A machine's main switch sits in a round recess, so that its knob is not knocked in transport. This part forms the wall of that recess. In front is a 2 mm steel side panel with a 76 mm hole. Behind it, on the same axis, is a steel disc of 88 mm diameter that carries the switch; its front face is 18 mm behind the panel's inner face. The knob sweeps a circle of 72 mm and must turn freely; it reaches 24 mm in front of the disc. Panel, disc and this part stay together for good and are coated as one. The load is a hand turning or pushing the switch, say 50 N. We build 300 machines a year, with one recess each.

The part only has to hold the disc 24 mm behind the panel and close the gap around the knob. A short length of S235 tube does this: 80 mm outside, 76 inside, sawn to 24 mm. Rolling a strip would add a seam to weld and dress, and a turned ring would waste most of its bar.

The 76 mm bore continues the panel's hole without a step, and leaves 2 mm all round the knob's sweep. The 2 mm wall matches the panel, so both heat alike when they are welded. The disc stands out 4 mm beyond the ring all round, which gives the rear weld a ledge to lie on. A 50 N push over some 490 mm² of ring section is 0.1 MPa, so strength decides nothing.

The length comes from the knob. With the disc 18 mm behind the panel, as given, the recess would be 20 mm deep with the panel's 2 mm, so the 24 mm knob would stand out 4 mm and could still be knocked. The 24 mm ring makes the recess 26 mm deep, and the knob lies 2 mm below the panel's outer face. This sets the disc and its switch 6 mm further in than given, which we ask of their designer; the machine has room for it behind the switch.

CAD program (build123d, mm):

```python
"""Switch ring."""

from build123d import *

UP = (0, 0, 1)
BACK = (0, 1, 0)
RIGHT = (1, 0, 0)
CUT = Mode.SUBTRACT
WALL = 2
SWITCH_RECESS = 76
SWITCH_DEPTH = 24  # with the panel's 2, the knob's 24 lies 2 below the outer face
PLANES = {"x": (Plane.YZ, RIGHT), "y": (Plane.XZ, BACK), "z": (Plane.XY, UP)}


def pattern(places, shape, *sizes, **options):
    """A sketch of one shape at each of the places."""
    with BuildSketch(mode=Mode.PRIVATE) as sketch:
        with Locations(*places):
            shape(*sizes, **options)
    return sketch.sketch


def pad(axis, sketch, span, mode=Mode.ADD):
    """Extrudes a sketch over span along "x" (drawn in y, z), "y" (x, z), "z" (x, y) or the normal of a plane."""
    plane, way = PLANES[axis] if isinstance(axis, str) else (axis, axis.z_dir)
    extrude(Pos(Vector(way) * min(span)) * (plane * sketch), amount=abs(span[1] - span[0]), dir=way, mode=mode)


def rounds(axis, centres, d, span, mode=Mode.ADD):
    pad(axis, pattern(centres, Circle, d / 2), span, mode)


with BuildPart() as part:
    rounds("z", [(0, 0)], SWITCH_RECESS + 2 * WALL, (0, SWITCH_DEPTH))
    rounds("z", [(0, 0)], SWITCH_RECESS, (0, SWITCH_DEPTH), CUT)

result = part.part
```
